This part closes the back of a small folding quadcopter and holds the upper ends of its front arm hinges. Datum: body centre line, y to the nose, z from the ground.

- Lower shell: rim at z 31.5, from y −62 to 79; half-width 31.3 to 32.5 at the shoulders, 21 at the waist. It brings 1.7 × 6 screws up at (±26.2, 53), (±14.3, 0) and (±14.3, −47.5), heads at z 32.6.
- Front arms: axes at (±23.8, 26.5), hub tops at z 38.6, each with a 7 mm journal 2 mm high. Three leads leave each journal inboard. The arms swing 125° and need a stop at both ends.
- Socket barrel, 5.8 mm, at (0, 5.5), under a separate screwed panel.
- Power button at y −54.6; headlights, 3.6 high, at (±26, 66.7).
- Detent springs: a leaf on edge inboard of each front hinge, its back at x ±16.7, from y 17 to 36, its top at z 38.4. It stands loose in the lower shell and must be kept from climbing out.

Open rotors sweep the shoulders above z 53. A hard landing puts up to 90 N sideways on a journal. We need 100,000 a year.

The shell has to be a cover and a bearing at once, so I mould it in ABS, with 1.2 mm flanks and a 1.3 mm roof. The raised shoulder plates bring these to 2.4 and 3 mm in places. Everything inside hangs from the roof and tapers toward the open rim, so it draws off one core.

Over each front arm a ring with a bore of about 7.2 mm takes the 7 mm journal, leaving roughly 0.1 mm a side. The ring starts 0.2 mm above the hub, so the arm isn't clamped. A 3.4 mm slot in its inboard side lets the motor leads out.

As drawn, this ring doesn't hold the 90 N. A hard landing lifts the arm's end and presses the journal inboard, onto the lip beside the slot. That lip is 1.3 to 1.4 mm thick and takes the load 5.9 mm below the roof: spread over 7 mm of wall, 90 × 5.9 / (7 × 1.4² / 6) is about 230 MPa, and ABS breaks in bending near 70. The ring's curve helps, but not threefold. Before it is made, the ring's inboard half must be 3 mm thick, 13.2 mm across, with the slot run on through it; the same sum then gives about 50 MPa.

The gap in each flank ends on the line of the arm's side, folded and open; those ends are the stops. A wall behind the gap's front end screens the space ahead of it. Two pins over each detent spring end 0.4 mm above it and keep it in its seat.

Six bosses reach down to the screws and give each 4.8 mm of thread. The back has a 1.35 mm recess for the socket panel, with two screw cups beneath. Openings for the button and headlights trap those pieces when the shell closes. The roof peaks at about z 50, under the rotors.

The model, in build123d:

```python
"""Upper shell."""

import math
from functools import cache
from build123d import *

SIDES = (1, -1)
DRAFT = 1
WALL = 1.1
PLAY = 0.1  # a side, on moulded journals and pilots
BOARD_SCREW = (1.4, 4, 2.7, 1.16, 1.1)
SHELL_SCREW = (1.7, 6, 3.2, 1.41, 1.35)
DECK_Z = 31.5  # seam of lower and upper shell
KNUCKLE_Z = 37.5  # where the flanks start to lean in
CREASE_Z = 47
SKIN = 1.2
CROWN_R = 65
SPINE_Y, SPINE_STEP = -70, 14
SPINE = (39.8, 42.1, 44.2, 46, 47.7, 49, 49.9, 50.3, 49.9, 48.5, 45.2, 38.8)
RIM = [(0, 80, 55), (20.5, 76.3, 18), (31.3, 57.5, 6), (31.3, 27, 14), (22.6, 5.5, 20), (21.3, -12), (21.2, -42.5, 6), (14.6, -59.4, 6), (0, -62.8, 36)]
LEAN = (2.5, 2.5, 5, 2.4, 1.5, 1.5, 2, 5)  # how far each flank of the rim has moved in at CREASE_Z
PLATE_RISE, PLATE_STEP = 1.7, 0.95  # the shoulder plates, and the step along their inner edge
PLATE = [(18.4, 50.3, 3), (20.4, 53.3, 3), (29, 60.3), (37, 66), (37, 47), (28.7, 38.6, 4), (25.3, 32.2, 4), (24, 24.3, 1), (22, 22.8, 1), (20.2, 9.6, 3), (18.2, 6.2), (17, 7.2)]
PLATE_CORE = [(22.6, 48.8, 1), (27, 52.5, 1), (27, 40.5, 1), (22.6, 33, 1)]
PLATE_FRONT, PLATE_FRONT_ANGLE = (24.5, 56.6), 39  # a point of the plate's front edge, and its direction
GILLS, GILL_ANGLE = [(20, 25.6), (20, 20.8)], -52
HORN = [(29.2, 57), (32.5, 57), (32.5, 60.5, 3), (30.9, 68.2, 0.8), (29.2, 68.4)]
HORN_TOP = 40.6
GAP_WALL = [(17, 38.8), (18, 37.9), (25.4, 44.2), (31, 46.2), (30.6, 47.5), (24.7, 45.4)]
TAIL_SEAM = (-57.4, 36)  # y on the centre line, radius
PANEL = [(0, 22.5), (4.5, 22.5, 1), (7.5, 25.4, 1.5), (13.3, 20.9, 2), (14, 17.5), (13.9, 10.3, 1.5), (12.5, 8.6, 1), (11.2, -3), (10.4, -7.5, 3), (7, -10, 3), (0, -10)]
PANEL_T, GROOVE_W, GROOVE_DEEP = 1.3, 0.6, 0.35
SOCKET_Y, SOCKET_D = 5.5, 6.2
PANEL_SCREWS, PANEL_SEAT_Z = [(0, 18), (0, -5.5)], 43.2
BUTTON = [(0, -52.7), (5.5, -52.7, 1.5), (7.9, -55.9, 0.4), (0, -57.2, 30)]
BUTTON_FLANGE_Z = 39.4
SHELL_SCREWS = [(26.2, 53), (14.3, 0), (14.3, -47.5)]
SHELL_SEAT_Z = 32.6
LAMP_AT, LAMP_ANGLE, LAMP_H = (26, 66.7), 30, 3.6  # on the rim; the way its wall faces
FRONT_FOLD = 125
FRONT_HINGE = (23.8, 26.5, 31.6)
FRONT_SHANK = [(5.2, 2.8), (11.9, -9.6, 5), (7.2, -80), (-1.8, -80), (0.9, -14.5, 5), (-5.2, -2.8)]
ARM_H = 7
HUB_D = 12
JOURNAL_D = 7
LEAF_T = 0.3
LEAF_R = 1.2
LEAF_ANGLE = 35
LEAF_FLAT = 1.7
NOTCH_DEEP, PRELOAD = 0.4, 0.3  # of the detent spring: the depth of its notch in the hub, and how far it stays bent there


def both(half):
    """The whole outline from its right half, which starts and ends on the centre line."""
    whole = [*half, *((-x, *rest) for x, *rest in half[-2:0:-1])]
    return [p for p in whole if p[0] or len(p) > 2]


def paired(points):
    return [(side * x, y) for x, y in points for side in SIDES]


def pair(shape):
    return [shape, shape.mirror(Plane.YZ)]


def turned(point, angle, about=(0, 0)):
    c, s = math.cos(math.radians(angle)), math.sin(math.radians(angle))
    return (about[0] + c * point[0] - s * point[1], about[1] + s * point[0] + c * point[1], *point[2:])


def oblong(x, y, width, length, radius=0, angle=0):
    return [turned((u * width / 2, v * length / 2, radius), angle, (x, y)) for u, v in ((1, 1), (-1, 1), (-1, -1), (1, -1))]


def span(x0, x1, y0, y1, radius=0):
    return oblong((x0 + x1) / 2, (y0 + y1) / 2, abs(x1 - x0), abs(y1 - y0), radius)


def outline(points, z=0, inset=0):
    """The face within the corners, at height z; inset moves all sides in, or each by its own amount."""
    count = len(points)
    corners = [Vector(p[0], p[1], z) for p in points]
    insets = list(inset) if isinstance(inset, (list, tuple)) else [inset] * count
    ways = [(corners[(k + 1) % count] - corners[k]).normalized() for k in range(count)]
    hand = math.copysign(1, sum(a.cross(b).Z for a, b in zip(corners, corners[1:] + corners[:1])))
    runs = []
    for k, corner in enumerate(corners):
        a, b = ways[k - 1], ways[k]
        sine = a.cross(b).Z
        tip = corner + (b * insets[k - 1] - a * insets[k]) * (hand / sine)
        radius = points[k][2] if len(points[k]) > 2 else 0
        radius = radius and max(radius - math.copysign(1, sine) * hand * (insets[k - 1] + insets[k]) / 2, 0.4)
        half = math.atan2(abs(sine), a.dot(b)) / 2
        reach = radius * math.tan(half)
        runs.append((tip - a * reach, tip + (b - a).normalized() * radius * (1 / math.cos(half) - 1), tip + b * reach))
    edges = []
    for run, following in zip(runs, runs[1:] + runs[:1]):
        if run[0] != run[2]:
            edges.append(Edge.make_three_point_arc(*run))
        edges.append(Edge.make_line(run[2], following[0]))
    return Face(Wire(edges))


def prism(plan, z0, z1, draft=DRAFT, inset=0):
    """An outline or a flat face drawn from z0 to z1, narrowing by the draft."""
    face = Pos(0, 0, z0) * plan if isinstance(plan, Face) else outline(plan, z0, inset)
    solid = Solid.extrude(face, (0, 0, z1 - z0))
    walls = [f for f in solid.faces() if abs(f.normal_at().Z) < 0.5]
    return solid.draft(walls, Plane((0, 0, z0), z_dir=(0, 0, z1 - z0)), draft) if draft else solid


def tiers(points, *levels):
    """Straight flanks through the outline at each (z, inset)."""
    return Solid.make_loft([outline(points, z, inset).outer_wire() for z, inset in levels], ruled=True)


def post(at, d, z0, z1, draft=DRAFT):
    """A round post or hole, d across at z0, narrowing to z1."""
    plane, height = Plane((at[0], at[1], z0), x_dir=(0, 1, 0), z_dir=(0, 0, z1 - z0)), abs(z1 - z0)
    return Solid.make_cone(d / 2, d / 2 - height * math.tan(math.radians(draft)), height, plane) if draft else Solid.make_cylinder(d / 2, height, plane)


def block(x0, x1, y0, y1, z0, z1):
    return Solid.make_box(abs(x1 - x0), abs(y1 - y0), abs(z1 - z0), Plane((min(x0, x1), min(y0, y1), min(z0, z1))))


def cut(shapes):
    add(shapes, mode=Mode.SUBTRACT)


def common(first, *others):
    for other in others:
        first = first.intersect(other)
        first = Compound(first) if isinstance(first, list) else first
    return first


def pilot_holes(places, screw, mouth, seat):
    """Cuts the holes that screws with their heads at seat form their thread in."""
    floor = seat + math.copysign(screw[1] + 0.6, mouth - seat)
    cut([post(at, screw[4], mouth, floor, 0) for at in places])


LEAF_BEND = LEAF_R + LEAF_T / 2
LEAF_RISE = 2 * LEAF_BEND * (1 - math.cos(math.radians(LEAF_ANGLE))) + LEAF_FLAT * math.sin(math.radians(LEAF_ANGLE))
LEAF_X = -(HUB_D / 2 - NOTCH_DEEP - PRELOAD + LEAF_RISE + LEAF_T)  # its back, from the hinge


def hinge_socket(hinge, top):
    """The ring over a hub, and what is cut from it: the journal's bore, open inboard for the motor leads."""
    x, y, z = hinge
    mouth = z + ARM_H + 2 * PLAY
    ring = post(hinge, JOURNAL_D + 2 * SKIN + 0.6, top, mouth, 0.5)
    bore = post(hinge, JOURNAL_D + 2 * PLAY + 0.05, mouth - 1, top + 1, 0.5) + prism(span(x - 6.2, x, y - 1.7, y + 1.7), mouth - 1, top + 1, 0.5)
    return ring, bore


def swung(point, hinge, angle):
    return turned(point[:2], angle, hinge)


def front_notch():
    """The gap in the upper shell that a front arm swings in; its ends are the arm's stops."""
    folded = [swung(FRONT_SHANK[4], FRONT_HINGE, -0.2), swung(FRONT_SHANK[3], FRONT_HINGE, -0.2)]
    opened = [swung(FRONT_SHANK[1], FRONT_HINGE, FRONT_FOLD + 0.2), swung(FRONT_SHANK[2], FRONT_HINGE, FRONT_FOLD + 0.2)]
    along = lambda line, length: tuple(Vector(line[0]) + (Vector(line[1]) - Vector(line[0])).normalized() * length)[:2]
    corners = [along(folded, 4), along(folded, 0.3), (22.4, 12.6), (22.4, 18), (26, 26), opened[0], along(opened, 11), (37, 8)]
    return prism(corners, DECK_Z - 1, FRONT_HINGE[2] + ARM_H + 2 * PLAY, inset=-0.1)


@cache
def back():
    """All that lies under the aircraft's back: one arc, carried along the spine."""
    half, ribs = 40, []
    drop = CROWN_R - math.sqrt(CROWN_R**2 - half**2)
    for k, z in enumerate(SPINE):
        y = SPINE_Y + k * SPINE_STEP
        left, right = (-half, y, z - drop), (half, y, z - drop)
        ribs.append(Wire([Edge.make_three_point_arc(left, (0, y, z), right), *Wire.make_polygon([right, (half, y, z - 30), (-half, y, z - 30), left], close=False).edges()]))
    return Solid.make_loft(ribs)


def under(rise):
    return Pos(0, 0, rise) * back()


def flanks(inset, bottom=DECK_Z):
    lean = [inset + v for v in (*LEAN, *LEAN[::-1])]
    return tiers(both(RIM), (bottom, inset), (KNUCKLE_Z - 0.2 * inset, inset + 0.15), (CREASE_Z - 0.2 * inset, lean), (CREASE_Z + 7, lean))


def shoulder_plate():
    """The raised plate on the right shoulder; it wraps down the flank and ends in a horn beside the nose."""
    x, z = PLATE[0][0], CROWN_R - math.sqrt(CROWN_R**2 - PLATE[0][0] ** 2)
    level = Face(Wire([spine := Edge.make_spline([(x - 4, SPINE_Y + k * SPINE_STEP, h - z + PLATE_STEP) for k, h in enumerate(SPINE)]),
                       *Wire.make_polygon([spine @ 1, (x - 4, (spine @ 1).Y, 20), (x - 4, SPINE_Y, 20), spine @ 0], close=False).edges()]))
    with BuildPart() as plate:
        add(prism(PLATE, DECK_Z - 1, CREASE_Z + 6))
        add(flanks(-SKIN), mode=Mode.INTERSECT)
        add(under(PLATE_RISE), mode=Mode.INTERSECT)
        add(Solid.extrude(level, (30, 0, 0)), mode=Mode.INTERSECT)  # the level band along its inner edge
        cut(Pos(*PLATE_FRONT, 44.35) * Rot(0, 0, PLATE_FRONT_ANGLE) * Rot(0, 27, 0) * Rot(-22, 0, 0) * block(-12, 14, -6, 6, 0, 6))  # the bevel in front
        cut([prism(oblong(*at, 12, 1.2, angle=GILL_ANGLE), CREASE_Z + 6, CREASE_Z - 4, 1.5) for at in GILLS])
        add(tiers(HORN, (DECK_Z, 0), (KNUCKLE_Z, 0.12), (HORN_TOP, (0.2, 1.5, 1.2, 0.6, 0.2))))
    return plate.part


def lamp_notch():
    return prism(oblong(*turned((-0.4, 0), LAMP_ANGLE, LAMP_AT), 2.4, 3.4, angle=LAMP_ANGLE), DECK_Z - 1, DECK_Z + LAMP_H + 0.05, 2, inset=-0.1)


high, low, keep = CREASE_Z + 6, CREASE_Z - 4, FRONT_HINGE[2] + ARM_H + 2 * PLAY
ceiling, bed = under(-SKIN / 2), under(-PANEL_T - 0.5)
ring, bore = hinge_socket(FRONT_HINGE, CREASE_Z + 3)
bosses, gap_wall = [post(at, 4.1, CREASE_Z + 4, SHELL_SEAT_Z + 1.2, 0.6) for at in SHELL_SCREWS], prism(GAP_WALL, CREASE_Z + 3, DECK_Z + 0.3, 0.5)
y, radius = TAIL_SEAM
seam = post((0, y + radius), 2 * radius + GROOVE_W, KNUCKLE_Z, CREASE_Z, 0) - post((0, y + radius), 2 * radius - GROOVE_W, KNUCKLE_Z, CREASE_Z, 0)
with BuildPart() as shell:
    add([common(flanks(0), under(0)), *pair(shoulder_plate())])
    cut([common(flanks(SKIN, DECK_Z - 1), under(-SKIN - 0.1)), *pair(common(prism(PLATE_CORE, KNUCKLE_Z + 2, high) - [gap_wall, bosses[0]], under(PLATE_RISE - SKIN - 0.4)))])
    # inside: the panel's bed and screw cups, screw bosses, hinge sockets, pins over the detent springs, a wall behind each arm gap
    add([common(prism(both(PANEL), high, low, inset=-1.3), ceiling) - under(-PANEL_T - WALL),
         *(common(post(at, 5.8, CREASE_Z + 3, PANEL_SEAT_Z), bed) for at in PANEL_SCREWS),
         *(copy for boss in bosses for copy in pair(common(boss, ceiling))),
         *pair(common(ring - bore, ceiling, flanks(SKIN / 2))),
         *(pin for end in SIDES for pin in pair(common(post((FRONT_HINGE[0] + LEAF_X, FRONT_HINGE[1] + end * 6.9), 2.2, CREASE_Z + 3, keep), ceiling))),
         *pair(common(gap_wall, ceiling, flanks(SKIN / 2)))])
    # outside: the panel's recess, the tail's seam, and the shallow frame of the power button
    cut([prism(both(PANEL), high, low, inset=-0.15) - under(-PANEL_T - 0.05),
         common(seam, block(-16, 16, y - 1, y + 5, KNUCKLE_Z, CREASE_Z)) - under(-GROOVE_DEEP),
         prism(both(BUTTON), CREASE_Z, KNUCKLE_Z, 0, inset=(-1.1, 0.05, 0.05, -1.1, -1.1)) - under(-GROOVE_DEEP + 0.05)])
    cut([*(post(at, 3.7, high, PANEL_SEAT_Z + 1) + post(at, BOARD_SCREW[0] + 0.25, PANEL_SEAT_Z + 2, PANEL_SEAT_Z - 1, 0) for at in PANEL_SCREWS),
         post((0, SOCKET_Y), SOCKET_D + 0.2, high, low, 0), prism(both(BUTTON), CREASE_Z, BUTTON_FLANGE_Z, 0, inset=-PLAY), *pair(front_notch()), *pair(lamp_notch())])
    pilot_holes(paired(SHELL_SCREWS), SHELL_SCREW, SHELL_SEAT_Z + 1.2, SHELL_SEAT_Z)

result = shell.part
```
